- Carries a hand lever's hinge in front of a cabinet door and passes its turn to a pinion behind.
- Datum: turning axis at the door's front face, which is also the level of the housing's floor.
- Bearing: 12 mm bore, ending 6.8 behind. O-ring 11.5 x 1.5 in a 14.2 mm counterbore, 2 deep.
- Wave washer on the floor: 15.8 x 21.7 mm, 0.8 high at 60 N.
- Lever: 4 mm pin, crosswise, 8.4 in front; the slot in its head is 16.4 wide. A flat on the head, 4.3 from the pin's axis, must be stopped at 40 degrees of lift.
- Lift spring round the pin: 9.3 mm over the coil, 7.4 long; one leg needs a rest.
- Pinion: 8.1 mm square hole, from 6.8 to 21.8 behind, held by an M4 screw and washer.
- Worst loads: 7.6 N m of turn, 1.2 kN on the pin. Yearly need: 50,000.

Fork, flange, journal and square follow one another along one axis, which suits a zinc die casting. It is passivated; only the pin's eyes and the M4 thread are machined.

The fork's tines are 3.9 mm thick and 7.8 mm apart, which leaves room for the spring. At 1.2 kN the eyes see 1200 / (2 x 3.9 x 4) = 38 MPa. The flange, 8.7 mm in radius, stops the lever's lift and gives the spring's leg its rest.

A wider skirt below presses on the wave washer. The collar inside it ends 0.4 mm above the floor, so the washer, not the collar, sets the end float.

The journal is 11.8 mm in diameter and cored from the front to thin it. The square stops 0.5 mm short of the pinion's end, so the screw clamps the pinion against the journal's shoulder. At 7.6 N m it sees about 80 MPa.

The model, in OpenSCAD:

```openscad
// Shaft.

$fn = 96;
eps = 0.01;

DRAFT = 2;
PLAY = 0.2;
ROOT_FILLET = 0.4;
COAT_PLAY = 0.4;  // at powder-coated faces, which grow by 0.07 each
DOOR_MIN = 1;  // from a bare 1 mm door to a painted 2 mm one
DOOR_MAX = 2.15;
SPIGOT = DOOR_MIN - 0.1;  // the housing's reach into the door's cutout, shorter than any door is thick
SET_BACK = DOOR_MAX - SPIGOT;  // how far the thickest door pushes back the parts behind it
DISH_H = 13;
BEARING_Z = -6.8;
BLADE_Z = DISH_H + COAT_PLAY;  // the lever's blade stands clear of the housing's front
HINGE_Z = BLADE_Z - 5;
PIN_EYE = 4.1;
SHAFT_BORE = 12;
SHAFT_SQUARE = 8;
SHOULDER_Z = BEARING_Z;
FLANGE_R = 8.7;
FLANGE_Z = 3.5;
SKIRT_Z = 2.4;
FORK_GAP = 7.8;
FORK_T = 3.9;
FORK_R = 4.5;
SHAFT_CORE_R = 3;
SHAFT_CORE_Z = -5;
SLOT_W = FORK_GAP + 2 * (FORK_T + COAT_PLAY);
WAVE_BORE = 15.8;
WAVE_D = 21.7;
WAVE_H = 0.8;
CASE_T = 1.21;
CASE_Z = -19.3;
CASE_BACK = CASE_Z - CASE_T;
M4 = 4;
M4_CORE = 3.3;
RUN_OUT = 1.2;
SHAFT_TAP = 10.2;
PINION_END = CASE_BACK - SET_BACK;
SHAFT_END = PINION_END + 0.5;

FORK_DRAFT = 1;
SHAFT_DRAFT = 0.5;
SQUARE_FILLET = 1.2;


// The radius at Z = end of a wall that narrows by the draft from Z = start.
function pull(radius, start, end, draft = DRAFT) = radius - abs(end - start) * tan(draft);

function reversed(points) = [for (i = [len(points) - 1:-1:0]) points[i]];

// Rounds the inside corner at this radius and height, from the floor to the drafted wall.
// The wall rises from the floor with up = 1 and hangs from it with up = -1.
function round_root(radius, z, draft, up = 1) = [
    for (i = [0:$fn / 4])
        let (a = 270 - (90 - draft) * i / ($fn / 4))
        [
            radius + ROOT_FILLET * ((1 - sin(draft)) / cos(draft) + cos(a)),
            z + up * ROOT_FILLET * (1 + sin(a))
        ]
];

// One side of the fork's profile, from within the flange to Z = top.
function fork_side(radius, top) = concat(
    [[radius, FLANGE_Z - eps]],
    round_root(radius, FLANGE_Z, FORK_DRAFT),
    [[pull(radius, FLANGE_Z, top, FORK_DRAFT), top]]
);

module fork_profile(radius, top) {
    side = fork_side(radius, top);
    polygon(concat(side, [for (p = reversed(side)) [-p[0], p[1]]]));
}

// A blind M4 hole along +Z, with its run-out and drill point.
module tapped_hole(depth) {
    drilled = depth + RUN_OUT;
    rotate_extrude()
        polygon([
            [0, -eps],
            [M4 / 2, -eps],
            [M4 / 2, depth],
            [M4_CORE / 2, depth],
            [M4_CORE / 2, drilled],
            [0, drilled + 0.3 * M4_CORE]
        ]);
}

module fork() {
    fork_top = HINGE_Z + FORK_R;
    foot = FORK_R + (HINGE_Z - FLANGE_Z) * tan(FORK_DRAFT);
    intersection() {
        for (side = [-1, 1])
            translate([side * (FORK_GAP + FORK_T) / 2, 0, 0])
                rotate([90, 0, 0])
                    linear_extrude(height = 2 * FORK_R + 1, center = true)
                        fork_profile(FORK_T / 2, fork_top + 1);
        rotate_extrude()
            polygon(concat(
                [[0, FLANGE_Z - eps]],
                fork_side(FLANGE_R - 0.5, fork_top + 1),
                [[0, fork_top + 1]]
            ));
        // outline
        rotate([90, 0, 90])
            linear_extrude(height = 2 * SLOT_W, center = true)
                union() {
                    fork_profile(foot, HINGE_Z);
                    translate([0, HINGE_Z]) circle(r = FORK_R);
                }
    }
}

module round_body() {
    collar_r = WAVE_BORE / 2 - PLAY;
    journal_r = (SHAFT_BORE - PLAY) / 2;
    rotate_extrude()
        polygon(concat(
            // flange
            [[0, FLANGE_Z], [pull(FLANGE_R, SKIRT_Z, FLANGE_Z, SHAFT_DRAFT), FLANGE_Z]],
            reversed(round_root(FLANGE_R, SKIRT_Z, SHAFT_DRAFT)),
            // skirt, on which the wave washer presses
            [[pull(WAVE_D / 2, WAVE_H, SKIRT_Z, SHAFT_DRAFT), SKIRT_Z], [WAVE_D / 2, WAVE_H]],
            // collar over the O-ring, clear of the housing's floor
            [[collar_r, WAVE_H], [pull(collar_r, WAVE_H, COAT_PLAY, SHAFT_DRAFT), COAT_PLAY]],
            // journal
            round_root(journal_r, COAT_PLAY, SHAFT_DRAFT, up = -1),
            [[pull(journal_r, COAT_PLAY, SHOULDER_Z, SHAFT_DRAFT), SHOULDER_Z], [0, SHOULDER_Z]]
        ));
}

// square for the pinion
module pinion_square() {
    corner = SHAFT_SQUARE / 2 - SQUARE_FILLET;
    hull()
        for (x = [-corner, corner], y = [-corner, corner])
            translate([x, y, SHAFT_END])
                cylinder(
                    h = SHOULDER_Z - SHAFT_END + eps,
                    r1 = pull(SQUARE_FILLET, SHOULDER_Z, SHAFT_END, SHAFT_DRAFT),
                    r2 = SQUARE_FILLET
                );
}

// core that thins the journal
module core() {
    fillet = SHAFT_CORE_R - 0.5;
    fillet_z = SHAFT_CORE_Z + fillet;
    fillet_x = pull(SHAFT_CORE_R, FLANGE_Z, fillet_z) - fillet / cos(DRAFT);
    rotate_extrude()
        polygon(concat(
            [[0, SHAFT_CORE_Z]],
            [
                for (i = [0:$fn / 4])
                    let (a = -90 + (90 - DRAFT) * i / ($fn / 4))
                    [fillet_x + fillet * cos(a), fillet_z + fillet * sin(a)]
            ],
            [[SHAFT_CORE_R, FLANGE_Z], [SHAFT_CORE_R, FLANGE_Z + eps], [0, FLANGE_Z + eps]]
        ));
}

module cast_shaft() {  // under the lever's head
    difference() {
        union() {
            fork();
            round_body();
            pinion_square();
        }
        core();
    }
}

module pin_eye() {
    translate([0, 0, HINGE_Z])
        rotate([0, 90, 0])
            cylinder(h = 2 * SLOT_W, d = PIN_EYE, center = true);
}

difference() {
    cast_shaft();
    pin_eye();
    translate([0, 0, SHAFT_END]) tapped_hole(SHAFT_TAP);
}
```
